A toy robot's white left upper arm, with a domed guard over the shoulder, is split front from back through the shoulder axis, and we need its front half. Measured from that axis and the body's flat shoulder face, the body offers a split socket: a 14.7 mm recess, 2.2 mm deep, for an 11 x 2 mm friction O-ring, then a 12.2 mm bore whose inner end is 3.65 mm in. The arm must turn there all round against about 45 N mm and not pull out when a child lifts the 4 N toy by it. Below, the clear forearm hangs on a vertical axis 26.9 mm outboard; its 16.44 mm seats lie 19 and 38 mm below the shoulder axis, and its front screw boss, 4.8 mm across, comes in 30 mm below the axis and ends 1.4 mm ahead of the parting. The arm's rear half brings two 2.3 x 8 mm tapping screws, one 8.4 mm outboard on the shoulder axis, the other 12.9 mm outboard and 18 mm above it. Their wells, 7.4 mm across, reach 13 and 8 mm ahead of the parting, and end in cups of 4.95 mm, 1 mm deep, that locate our bosses.

Since the body's socket is split too, the arm can be laid in, and a plain flange will hold it. The half stub has a 12 mm journal and, behind the body's wall, a flange 16 mm across and 2 mm thick with 0.15 mm of play. Outboard of the journal a neck of 11.2 mm stretches the O-ring slightly, so that it sits tight on the arm.

The part is injection moulded in ABS with 1.5 mm walls, drawn to the front and gated on the stub's end, which the body hides.

The elbow is a 16.4 mm tube that bends through 45 degrees and runs down to 40 mm below the axis, past both forearm seats. A well of 4.95 mm takes the forearm's boss and leaves a 1.4 mm floor, which the forearm's screw clamps. Two bosses with 1.8 mm pilot holes take the screws from the rear half, one under the guard and one on the shoulder axis.

The part in CadQuery (millimetres):

```python
"""Left upper arm front. The shoulder axis is the x axis, but x counts from the toy's middle: the body's shoulder face is at x = 50.1.
The front is toward -y, and z points up."""

import math
import cadquery as cq

# the half shell ends at y = 0; a "depth" is measured from there toward the front
WALL = 1.5
THIN_WALL = 1.5
DRAFT, PIN_DRAFT, LEAN = 1, 0.6, 2
RUNNING_PLAY = 0.15
LEAD_IN = 0.6
GUARD = [(48, 18, 19), (51, 23.3, 23.3), (54, 27, 25.7), (58, 29.6, 26.7), (64, 31, 26.5),
         (70, 29.8, 24.5), (76, 26.3, 20), (82, 19.5, 13)]  # x, half width, depth
GUARD_FULL = 2.1
SEAM_X = 50.1
SEAM_GAP = 0.2
STUB_D, STUB_FLANGE_D, STUB_FLANGE, STUB_LENGTH = 12, 16, 2, 3.8
RING_NECK_D = 11.2
RING_GROOVE = 2.4
RING_X = SEAM_X + SEAM_GAP - RING_GROOVE / 2
HUB_PROFILE = [(48, 18.2), (52, 20.3), (58, 21.6), (66, 21), (78, 16)]  # x, radius
HUB_OUTLINE = [(46, -26), (56.2, -26), (67.5, 3), (64, 10), (46, 26)]
ELBOW_CUFF = (69.3, -3.6), -20, [(14, -5), (11.4, 0), (0, 0.2)]
GUARD_OUTLINE = [(46, 36), (46, -9), (50.3, -11), [(51.6, -14.3), (54.6, -15.4), (57.6, -14.3)], (59, -12.4), (77.8, 21), (78.6, 36)]
GUARD_PANEL = [(52.8, -8), (58.4, -9), (71.5, 15.5), (53.2, 15.5)]  # it is sunk at the boss, and runs out upward
GUARD_BOSS, GUARD_BOSS_D, GUARD_BOSS_DEPTH = (54.6, -11), 7.2, 24.8
GUARD_CAP = (65.3, 28.3), -3, [(10.2, -2), (9.6, 1), (8, 2.9), (4.5, 4.3), (0, 4.7)]
GUARD_MARK = (58.6, 7)
FOREARM_X = 77
ELBOW_D, ELBOW_Z, ELBOW_R, ELBOW_ANGLE, ELBOW_LENGTH = 16.4, -15, 11, 45, 14
ELBOW_END = -40
SMALL_SCREW = (2.3, 8)
ELBOW_SCREW = (2.3, 10)
SCREW_SEAT = 1.4  # plastic under a screw's head
ARM_POSTS = [(63, 18, 7, 18), (58.5, 0, 12, 23)]
ELBOW_POSTS = [(0, -30, SCREW_SEAT, 13.7)]


def pairwise(items):
    return list(zip(items, items[1:]))


def between(a, b, t):
    return tuple(u + (v - u) * t for u, v in zip(a, b))


def spaced(points, count):
    """count points at even steps along a chain of points."""
    run = [0]
    for a, b in pairwise(points):
        run.append(run[-1] + math.dist(a, b))
    out = []
    for k in range(count):
        s = run[-1] * k / (count - 1)
        i = min(sum(r <= s for r in run), len(run) - 1)
        out.append(between(points[i - 1], points[i], (s - run[i - 1]) / (run[i] - run[i - 1])))
    return out


def fine_rows(inset=0):
    """Close rows (x, half width, depth) on curves that never overshoot the guard's given ones, drawn inward by the inset."""
    if inset:
        rows = fine_rows()
        near = lambda x: [(r, math.sqrt(max(inset ** 2 - (r[0] - x) ** 2, 0))) for r in rows if abs(r[0] - x) < inset + 1e-9]
        return [(row[0], *(min(r[i] - reach for r, reach in near(row[0])) for i in (1, 2))) for row in rows]
    rows = GUARD
    steps = [math.dist(a[:2], b[:2]) for a, b in pairwise(rows)]
    rates = [[(v - u) / h for u, v in zip(a, b)] for (a, b), h in zip(pairwise(rows), steps)]
    slopes = [rates[0], *([2 * p * q / (p + q) if p * q > 0 else 0 for p, q in zip(a, b)] for a, b in pairwise(rates)), rates[-1]]
    return [tuple((1 + 2 * t) * (1 - t) ** 2 * a + t * (1 - t) ** 2 * h * p + t * t * (3 - 2 * t) * b + t * t * (t - 1) * h * q
                  for a, b, p, q in zip(rows[k], rows[k + 1], slopes[k], slopes[k + 1]))
            for k, h in enumerate(steps) for t in (j / int(5 * h) for j in range(int(5 * h)))] + rows[-1:]


def quarter(row):
    """(half width, depth) points of one section, from the parting round to the middle; it leans in for draft."""
    _, half, depth = row
    lean, power = math.tan(math.radians(LEAN)), 2 / GUARD_FULL
    turns = [(math.cos(k * math.pi / 200) ** power * (k < 100), math.sin(k * math.pi / 200) ** power) for k in range(101)]
    return [((half - lean * depth * s) * c, depth * s) for c, s in turns]


def depth_at(x, z):
    """How far the guard's surface lies from the parting."""
    a, b = next((a, b) for a, b in pairwise(fine_rows()) if a[0] <= x < b[0])
    points = quarter(between(a, b, (x - a[0]) / (b[0] - a[0])))
    return next(between(a, b, (a[0] - abs(z)) / (a[0] - b[0]))[1] for a, b in pairwise(points) if b[0] <= abs(z) < a[0])


def section(row, past):
    points = spaced([(row[1] + past * math.tan(math.radians(LEAN)), -past), *quarter(row)], 9)
    right, left = ([cq.Vector(row[0], -depth, s * z) for z, depth in points] for s in (-1, 1))
    arch = right + left[-2::-1]
    return cq.Wire.assembleEdges([cq.Edge.makeSpline(arch, parameters=list(range(len(arch)))), cq.Edge.makeLine(left[0], right[0])])


def guard(inset=0, past=2):
    """The guard's form, drawn inward by the inset; it runs a little past the parting."""
    rows = fine_rows(inset)
    count = min(max(round((rows[-1][0] - rows[0][0]) / 2.5), 12), 30)
    return cq.Workplane(obj=cq.Solid.makeLoft([section(row, past) for row in spaced(rows, count)]))


def rectangle(x0, x1, z0, z1):
    return [(x0, z0), (x1, z0), (x1, z1), (x0, z1)]


def runs(outline):
    """The outline's edges, each a list of points: a line through two, or a spline through more."""
    out = []
    for p in [*outline, outline[0]]:
        if out:
            out[-1] += p if isinstance(p, list) else [p]
        if not isinstance(p, list):
            out.append([p])
    return out[:-1]


def rims(outline):
    """For each edge, points along it, with the way in which each moves as the outline grows by 1."""
    chains = runs(outline)
    turn = math.copysign(1, sum(a[0] * b[1] - a[1] * b[0] for c in chains for a, b in pairwise(c)))
    lines = [[cq.Vector(*p) for p in c] for c in chains]
    edges = [cq.Edge.makeLine(*c) if len(c) == 2 else cq.Edge.makeSpline(c) for c in lines]

    def normal(e, t):
        return e.tangentAt(t).cross(cq.Vector(0, 0, turn))

    def mitre(a, b):
        return (normal(a, 1) + normal(b, 0)) * (1 / (1 + normal(a, 1).dot(normal(b, 0))))

    out = []
    for k, (edge, chain) in enumerate(zip(edges, chains)):
        count = len(chain) - 1
        first = mitre(edges[k - 1], edge).dot(edge.tangentAt(0))
        last = mitre(edge, edges[(k + 1) % len(edges)]).dot(edge.tangentAt(1))
        out.append([(edge.positionAt(t), normal(edge, t) + edge.tangentAt(t) * (first * (1 - t) + last * t))
                    for t in (j / count for j in range(count + 1))])
    return out


def prism(outline, near, far, draft=DRAFT, grow=0, true_at=0):
    """An outline drawn from depth near to depth far. It narrows outward by the draft, and has its own size at depth true_at."""
    rim = rims(outline)

    def ring(depth):
        size = grow + (true_at - depth) * math.tan(math.radians(draft))
        edges = []
        for edge in rim:
            moved = [p + way * size for p, way in edge]
            points = [cq.Vector(q.x, -depth, q.y) for q in moved]
            edges.append(cq.Edge.makeLine(*points) if len(points) == 2
                         else cq.Edge.makeSpline(points, parameters=list(range(len(points)))))
        return cq.Wire.assembleEdges(edges)

    return cq.Workplane(obj=cq.Solid.makeLoft([ring(near), ring(far)], True))


def post(x, z, y0, y1, d, draft=PIN_DRAFT):
    """A round post or pin along y: d across at y0, and widening by the draft toward y1."""
    plane, length = cq.Plane((x, y0, z), (1, 0, 0), (0, y1 - y0, 0)), abs(y1 - y0)
    if draft:
        solid = cq.Solid.makeCone(d / 2, d / 2 + length * math.tan(math.radians(draft)), length)
    else:
        solid = cq.Solid.makeCylinder(d / 2, length)
    return cq.Workplane(obj=solid.moved(cq.Location(plane)))


def turned(profile, origin=(0, 0, 0), way=(0, 0, 1)):
    """A (radius, height) profile turned about an axis in the parting; its seam lies in the other half."""
    line = cq.Workplane(cq.Plane(origin, (0, 1, 0), cq.Vector(0, 1, 0).cross(cq.Vector(*way)))).moveTo(*profile[0])
    for run in runs(profile):
        line = line.lineTo(*run[1]) if len(run) == 2 else line.spline(run[1:], includeCurrent=True)
    return line.wire().revolve(360, (0, 0, 0), (0, 1, 0))


def side_disc(disc, wall=0):
    """A disc that stands out sideways, or with a wall, the room inside it."""
    (x, z), tilt, profile = disc
    (radius, root), top = profile[0], profile[-1][1]
    if wall:
        profile = [(radius - wall, root - 3), (min(r for r, _ in profile[:2]) - wall - 0.2, top - wall - 1.2), (0, top - wall)]
    way = (math.cos(math.radians(tilt)), 0, math.sin(math.radians(tilt)))
    return turned([(0, profile[0][1]), *profile], (x, 0, z), way)


def pilot_d(screw):
    return round(0.8 * screw[0], 1)


def pilot(x, z, mouth, floor, screw):
    """A tapping screw's pilot hole along y, on a drafted pin, with a countersink."""
    d = pilot_d(screw) + 0.1
    return post(x, z, mouth + 0.5, floor, d, -PIN_DRAFT).union(post(x, z, mouth - 0.4, mouth + 0.1, d - 0.2, 45))


def boss_d(screw):
    return round(2.1 * screw[0], 1)


def shell_posts(posts, screw):
    """The front half's bosses with their pilot holes."""
    return [post(x, z, -depth, -70, boss_d(screw)).cut(pilot(x, z, -depth, -floor, screw)) for x, z, depth, floor in posts]


def guard_cap(wall=0):
    (x, z), tilt, profile = GUARD_CAP
    root, rim, *dome, top = [(r * (1 - 1.4 * wall / profile[0][0]), height - wall) for r, height in profile]
    return turned([(0, root[1]), root, rim, dome, top], (x, 0, z), (-math.sin(math.radians(tilt)), 0, math.cos(math.radians(tilt))))


def hub(wall=0):
    line = [(r - wall, x) for x, r in HUB_PROFILE]
    return turned([(0, line[0][1]), line[0], line[1:-1], line[-1], (0, line[-1][1])], way=(1, 0, 0))


def elbow(wall=0):
    """The bent tube from the shoulder down into the forearm."""
    end, r, angle = ELBOW_END - 1 - wall, ELBOW_D / 2 - wall, math.radians(ELBOW_ANGLE)
    start = cq.Plane((FOREARM_X, 0, ELBOW_Z), (0, 1, 0), (0, 0, 1))
    bent = cq.Plane((FOREARM_X - ELBOW_R + ELBOW_R * math.cos(angle), 0, ELBOW_Z + ELBOW_R * math.sin(angle)),
                    (0, 1, 0), (-math.sin(angle), 0, math.cos(angle)))
    lower = cq.Workplane(start).circle(r).extrude(end - ELBOW_Z)
    bend = cq.Workplane(start).circle(r).revolve(ELBOW_ANGLE, (0, ELBOW_R, 0), (-1, ELBOW_R, 0))
    upper = cq.Workplane(bent).circle(r).extrude(ELBOW_LENGTH - 1 + wall)
    return lower.union(bend).union(upper)


def seam_face(inset=0):
    """All that lies inboard of the arm's face at the shoulder seam."""
    return prism(rectangle(30, SEAM_X + SEAM_GAP + inset, -45, 45), -6, 40, -PIN_DRAFT)


def stub():
    """From the arm inward: the ring's neck, the journal, and the flange that the body halves trap."""
    neck_r, r, flange = RING_NECK_D / 2, STUB_D / 2, STUB_FLANGE_D / 2
    step, back = RING_X - RING_GROOVE / 2, SEAM_X - STUB_LENGTH
    return turned([(0, SEAM_X + 1), (neck_r, SEAM_X + 1), (neck_r, step + 0.2), (r, step + 0.1), (r, back), (flange - LEAD_IN, back - 0.05), (flange, back - LEAD_IN),
                   (flange, back - STUB_FLANGE + 0.6), (flange - 0.5, back - STUB_FLANGE + 0.1), (0, back - STUB_FLANGE - 0.2)], way=(1, 0, 0))


def elbow_well(wall=0):
    """The well in the elbow tube that takes a forearm's screw boss, or with a wall, the plastic round it."""
    (_, z, floor, _), d = ELBOW_POSTS[0], boss_d(ELBOW_SCREW) + RUNNING_PLAY
    if wall:
        return post(FOREARM_X, z, 0, -10, d + 2 * wall)
    return post(FOREARM_X, z, -floor, -10, d).union(post(FOREARM_X, z, 0.5, -2, ELBOW_SCREW[0] + 0.2, 0))


def upper_arm_skin():
    panel = prism(GUARD_PANEL, 12, 32, -3, true_at=24).cut(guard(0.3, 2.3).translate((0, 0, 1)))
    hood = (
        guard().intersect(prism(GUARD_OUTLINE, -3, 32, DRAFT, true_at=22))
        .cut(panel, clean=False)
        .union(guard_cap(), clean=False)
        .union(post(*GUARD_BOSS, -GUARD_BOSS_DEPTH, -19, GUARD_BOSS_D - 0.6, 3), clean=False)
    )
    return (
        hub().intersect(prism(HUB_OUTLINE, -2.5, 30, DRAFT, true_at=10))
        .union(hood, clean=False)
        .cut(seam_face(), clean=False)
        .union(side_disc(ELBOW_CUFF), clean=False)
        .union(elbow(), clean=False)
        .union(stub(), clean=False)
        .cut(prism(rectangle(FOREARM_X - 12, FOREARM_X + 12, ELBOW_END - 5, ELBOW_END), -10, 10, -DRAFT), clean=False)
    )


def upper_arm_hollow():
    """The room inside the arm, with all that lies across the parting."""
    bore, floor = RING_NECK_D / 2 - WALL, SEAM_X - STUB_LENGTH
    beyond = cq.Workplane("XY", origin=(-200, 0, -150)).box(400, 100, 500, centered=False)
    room = (
        hub(THIN_WALL).intersect(prism(HUB_OUTLINE, -3.5, 30, DRAFT, -THIN_WALL, 10))
        .union(guard(WALL, 3).intersect(prism(GUARD_OUTLINE, -4, 32, DRAFT, -THIN_WALL - 0.2, 22)), clean=False)
        .union(guard_cap(WALL), clean=False)
        .cut(seam_face(WALL), clean=False)
        .union(side_disc(ELBOW_CUFF, wall=THIN_WALL), clean=False)
        .union(elbow(THIN_WALL), clean=False)
        .union(turned([(0, floor - 0.2), (bore, floor), (bore, SEAM_X + 3), (0, SEAM_X + 3)], way=(1, 0, 0)), clean=False)
        .union(beyond, clean=False)
    )
    for solid in [*shell_posts(ARM_POSTS, SMALL_SCREW), elbow_well(1.2)]:
        room = room.cut(solid, clean=False)
    return room


def make_left_upper_arm_front():
    """A moulded half shell: its skin, less what the core forms from the parting, less what the cavity forms from outside."""
    mark = depth_at(*GUARD_MARK) - 0.8
    return (
        upper_arm_skin()
        .cut(upper_arm_hollow(), clean=False)
        .cut(post(*GUARD_BOSS, -(GUARD_BOSS_DEPTH - 0.7), -(GUARD_BOSS_DEPTH + 1), 3.2, 20), clean=False)
        .cut(post(*GUARD_MARK, -mark, -(mark + 2), 1.6, 25), clean=False)
        .cut(elbow_well(), clean=False)
    )


result = make_left_upper_arm_front()
```
